A small electrical box hangs under a conveyor. Its top, back and bottom are one folded steel strip. This part closes the left end and lets four leads in through three glands.

Datum: the door's seat, at mid-height of the box.
- The strip is 208 mm high outside and runs from 1.5 to 130 mm behind the datum. Its outer bend radius is 3 mm. It stops 1.5 mm short of the box's end.
- A welded front frame, 1.5 mm thick, leaves an opening 168 mm high. Gland nuts are tightened through it.
- One mains lead through an M20 gland, nut 25 mm across flats. It should enter low, towards the isolator.
- Three low-voltage leads through two M12 glands, nuts 17 mm across flats: the leads of two motor rollers share one, and the zone control's lead has the other. They should enter high and apart from the mains.
- Cardboard dust; no load beyond a tug on a lead.
- 100 boxes a year.

An end plate that laps the strip's edge is easier to weld than one set inside it, because the seam lies outside and the plate's rim locates it. The strip stops 1.5 mm short of the end, so the plate is 1.5 mm sheet, laser-cut from S235 and left flat.

The outline follows the strip: 208 mm high and 128.5 mm deep, with 3 mm corners at the back. Its front edge meets the frame.

The three gland holes stand in one row, 40 mm behind the door's seat, where a spanner reaches through the opening. The mains hole is 20.5 mm, 40 mm below the middle. The low-voltage holes are 12.5 mm, at 30 and 66 mm above it. That keeps 70 mm between the mains and the nearest signal lead, and 36 mm between the two small glands, room to turn their nuts. The highest hole still lies within the opening, which ends at 84 mm.

The part in CadQuery (millimetres):

```python
"""Control box left end."""

import cadquery as cq

BOX_LONG = 410
BOX_HIGH = 208
BOX_DEEP = 130
BOX_T = 1.5

BOX_INLETS = [(y, -40) for y in (-40, 30, 66)]  # mains, motor rollers, zone control
side = -1

back = 2 * BOX_T
end = (
    cq.Workplane("YZ", origin=(side * BOX_LONG / 2, 0, 0))
    .moveTo(0, -(BOX_DEEP + BOX_T) / 2)
    .rect(BOX_HIGH, BOX_DEEP - BOX_T)
    .pushPoints(BOX_INLETS[1:])
    .circle(12.5 / 2)
    .pushPoints(BOX_INLETS[:1])
    .circle(20.5 / 2)
    .extrude(BOX_T)
    .faces("<Z")
    .edges("|X")
    .fillet(back)
)

result = end
```
